Warm air enters the front of a heater's drawer from above and must be turned down, past a bimetal spiral, before it leaves. This piece turns it and anchors the spiral.

Datum: the spindle axis, which runs across the drawer.

- Drawer: 527 mm wide inside; floor 27 mm below the axis. Nothing may rise more than 68 mm above the axis or reach more than 59 mm in front of it.
- At least 40 mm of height must stay open above the floor.
- The spiral's tail is a flat strip 15 mm wide, at mid-width. Its front face lies in a plane 21.7 mm ahead of the axis that leans forward 25 degrees at the top. Measured up that plane from the point nearest the axis, the tail ends at 44 mm and its 3.4 mm hole is at 38 mm.
- Spiral torque: up to 0.15 N m. Air: up to 130 °C.
- 20,000 a year.

One sloping sheet can do both jobs if it lies in the plane of the spiral's tail. I use 1.5 mm aluminised DX51D, pierced, blanked and folded. At 0.15 N m over a 38 mm lever the tail pulls with only about 4 N.

The sheet runs from 30 to 85 mm up the slope. Its lower edge leaves 44 mm open above the drawer's floor, and its top ends just under the height limit. The tail overlaps it by 14 mm and is held by a 2.9 mm tapping screw in a 2.3 mm pilot hole.

Both ends fold back 18 mm and lie on the drawer's side walls for spot welding. These flanges stop 10 mm short of the top, because their rear corners would otherwise stand above the 68 mm limit.

The part in FreeCAD (millimetres):

```python
"""Apron. The origin is on the spindle axis at the drawer's mid-width. Z runs up the slope, 25 degrees forward of upright; -Y points forward and down."""

import FreeCAD as App
import Part
from FreeCAD import Vector

FRAME = 1.5
FRAME_RELIEF = 3 * FRAME
LAP = 18
DUCT_L = 540
DRAWER_HALF = DUCT_L / 2 - 5
DRAWER_INNER = DRAWER_HALF - FRAME
SPIRAL_PITCH = 3
SPIRAL_TURNS = 5
SPIRAL_T = 0.7
SPIRAL_TAIL = 44
BOSS_D = 12
SPIRAL_R = (BOSS_D + SPIRAL_T) / 2
SPIRAL_OUT = SPIRAL_R + SPIRAL_TURNS * SPIRAL_PITCH + SPIRAL_T / 2
APRON_LOW, APRON_HIGH = 30, 85  # it lies along the spiral's tail
SMALL_PILOT = 2.3

half, face = DRAWER_INNER, -SPIRAL_OUT - FRAME
fold_height = APRON_HIGH - 10 - APRON_LOW


def rounded_box(half_width, front, radius):
    """A box as high as the folds, with its two upright front edges rounded."""
    box = Part.makeBox(2 * half_width, LAP, fold_height, Vector(-half_width, front, APRON_LOW))
    edges = [
        e for e in box.Edges
        if e.BoundBox.ZLength > 1 and e.CenterOfMass.y < front + 0.01
    ]
    return box.makeFillet(radius, edges)


inside = rounded_box(half - FRAME, face + FRAME, FRAME)
folded = rounded_box(half, face, 2 * FRAME).cut(inside)
screw_hole = Part.makeCylinder(
    SMALL_PILOT / 2,
    SPIRAL_OUT + LAP,
    Vector(0, 0, SPIRAL_TAIL - 6),  # on the spiral's tail
    Vector(0, -1, 0),
)
plate_half = half - FRAME_RELIEF
apron = (
    Part.makeBox(2 * plate_half, FRAME, APRON_HIGH - APRON_LOW, Vector(-plate_half, face, APRON_LOW))
    .fuse(folded)
    .cut(screw_hole)
    .removeSplitter()
)

result = apron
Part.show(result)
```
